Four of these go on every quadcopter, 120,000 a year. The hub joins two swinging propeller blades to a motor's bell.

Origin: shaft axis, top of the bell, z up, mm. The bell is Ø17.6 and has two M1.6 threads, 2 deep, at x±4.2. The coils lie just under them. The shaft stands 2.5 above the bell, Ø1.5.

Each blade has a root sleeve, Ø5.2 outside, 4.9 high, with a Ø3.75 bore, and pivots at x±4.2. It must swing freely by 115° each way. The back of each sleeve carries a moulding stub that stands out by up to 0.3 and passes the middle.

At 18,300 rpm each blade pulls outward with about 27 N. The hub must not squeeze the blades, however hard it is fixed down. Height above the bell: 8 at most. Dry weather, with knocks from grass and twigs.

Knocks and a running pivot suggest nylon, so the hub is moulded in PA6.

A top plate, 13.4 × 5 × 2 mm, carries two 3.6 mm posts that stand on the bell. They are 5.2 mm long and the sleeves 4.9, so 0.3 mm of end play stays however tight the screws are. The blade's pull spreads over the post: 27 ÷ (3.6 × 4.9) = 1.5 MPa.

Each post is bored 2.25 mm for a shoulder screw. The steel shoulder is drawn tight on the bell, carries the post from inside and doesn't crush the plastic. A 1.8 mm thread ends inside the bell's 2 mm and stays off the coils. The heads sink into the plate all but 0.1 mm, so the top is at 7.3 mm.

A middle post fits over the shaft with about 0.07 mm a side and guides the hub into place. The screws' shoulders, with 0.025 mm a side in their bores, centre it. Two flats, 2.4 mm across, leave 0.35 to 0.4 mm beside each sleeve for the moulding stub.

The part in FreeCAD (millimetres):

```python
"""Hub. z = 0 is the top of the motor's bell."""

import math

import FreeCAD as App
import Part
from FreeCAD import Vector

DRAFT = 0.6  # ribs, bosses and cores
PLAY = 0.1  # between the middle post and the bell; also added to the diameter of the shaft's hole
M16_HEAD = 3.2
HUB_SHANK_D = 2.2
SHAFT_D = 1.5
SHAFT_STUB = 2.5
PIVOT_R, HUB_POST, HUB_W, HUB_UNDER, HUB_TOP, HUB_SEAT, HUB_SOCKET = 4.2, 3.6, 5, 5.2, 7.2, 6, 2.9
HUB_FLATS = 2.4  # across the hub's middle post: the vestige of each blade's gate passes beside it


def slope(angle):
    return math.tan(math.radians(angle))


def pair(x, y):
    return [(x, y), (-x, y)]


def prism(points, way):
    """The closed polygon through points, extruded along way."""
    return Part.Face(Part.makePolygon([*points, points[0]])).extrude(way)


def peg(at, root, tip, d, draft=DRAFT, lead=0):
    """A drafted boss, pin or hole of diameter d at its tip, where it may have a lead-in chamfer."""
    way, r = (1 if root > tip else -1), d / 2
    length = abs(tip - root)
    start = Vector(at[0], at[1], tip + way * lead)
    axis = Vector(0, 0, way)
    if draft == 0:
        body = Part.makeCylinder(r, length - lead, start, axis)
    else:
        body = Part.makeCone(r, r + length * slope(draft), length - lead, start, axis)
    if lead:
        body = body.fuse(Part.makeCone(r - lead, r, lead, Vector(at[0], at[1], tip), axis))
    return body


pivots = pair(PIVOT_R, 0)

# the slot-shaped plate, its sides leaning inward by 1 degree
height = HUB_TOP - HUB_UNDER
low = HUB_W / 2
high = low - height * slope(1)
centre = Vector(PIVOT_R, 0, HUB_UNDER)
right = Part.makeCone(low, high, height, centre, Vector(0, 0, 1), 180)
right.rotate(centre, Vector(0, 0, 1), -90)
left = right.rotated(Vector(0, 0, 0), Vector(0, 0, 1), 180)
plate = prism(
    [
        Vector(-PIVOT_R, -low, HUB_UNDER),
        Vector(-PIVOT_R, low, HUB_UNDER),
        Vector(-PIVOT_R, high, HUB_TOP),
        Vector(-PIVOT_R, -high, HUB_TOP),
    ],
    Vector(2 * PIVOT_R, 0, 0),
)
plate = plate.multiFuse([right, left]).removeSplitter()

# the middle post, with drafted flats
tip = HUB_FLATS / 2
root = tip + (HUB_UNDER - PLAY) * slope(DRAFT)
flats = prism(
    [
        Vector(-tip, -HUB_W / 2, PLAY),
        Vector(tip, -HUB_W / 2, PLAY),
        Vector(root, -HUB_W / 2, HUB_UNDER),
        Vector(-root, -HUB_W / 2, HUB_UNDER),
    ],
    Vector(0, HUB_W, 0),
)
middle = peg((0, 0), HUB_UNDER, PLAY, HUB_SOCKET - 0.1).common(flats)

posts = [peg(at, HUB_UNDER, 0, HUB_POST - 0.1, lead=0.1) for at in pivots]
hub = plate.multiFuse([*posts, middle]).removeSplitter()

for at in pivots:
    hub = hub.cut(peg(at, HUB_TOP, HUB_SEAT, M16_HEAD + 0.2))
hub = hub.cut(peg((0, 0), 0, SHAFT_STUB + 1.5, SHAFT_D + PLAY))
for at in pivots:
    hub = hub.cut(peg(at, 0, HUB_TOP, HUB_SHANK_D + 0.05, 0))

result = hub.removeSplitter()
Part.show(result)
```
